Eight wheel axles in each tracked mower are clamped between two walls of a welded frame, and the gap left at an axle's inner end varies from 1 to 3 mm with the welding. This part fills the gap so that the M10 axle bolt doesn't pull the walls together; it sits between the axle's 28 mm end, which has a 26 mm flat face, and a 4 mm plate with an 11 mm hole or slot, under about 25 kN of bolt force. It has to go in after wheel and axle are in place, mud and water reach it, and 4,800 are needed a year.

Machining every frame to width would cost far more than picking a washer to suit, so the gap is measured at assembly and filled to within 0.5 mm. The shim is a plain ring laser-cut from S235 sheet. The nominal one is 2 mm thick, and the same outline is cut in other sheets from 1 to 3 mm.

Its outside is 28 mm, flush with the axle, so it takes the whole end face and leaves no ledge for mud. The 11 mm bore lets the M10 bolt pass. The ring is closed: it slides in sideways before the bolt goes through, and then can't drop out if the bolt slackens. Beside a slot the axle's flat keeps about 250 mm² of support, and 25 kN gives 100 MPa there, which S235 bears. It is zinc plated against the wet.

CAD program (FreeCAD, mm):

```python
"""Axle shim. Slipped in once the wheel is in its beam; cut in 1 to 3 mm, and picked to fill the gap within 0.5."""

import FreeCAD as App
import Part
from FreeCAD import Vector

CLEAR = {3: 3.4, 4: 4.5, 5: 5.5, 6: 6.6, 8: 9, 10: 11, 12: 13}  # clearance holes
AXLE_SHIM = 2
AXLE_COLLAR_D = 28


def holes(places, d, t):
    """Round holes through a piece of thickness t."""
    return [Part.makeCylinder(d / 2, t + 2, Vector(x, y, -1)) for x, y in places]


def blank(face, t, *patterns):
    """A flat piece on z = 0, with patterns (places, diameter) of holes."""
    part = face.extrude(Vector(0, 0, t))
    for places, d in patterns:
        part = part.cut(holes(places, d, t))
    return part


collar = Part.Face(Part.Wire(Part.makeCircle(AXLE_COLLAR_D / 2)))
result = blank(collar, AXLE_SHIM, ([(0, 0)], CLEAR[10]))
Part.show(result)
```
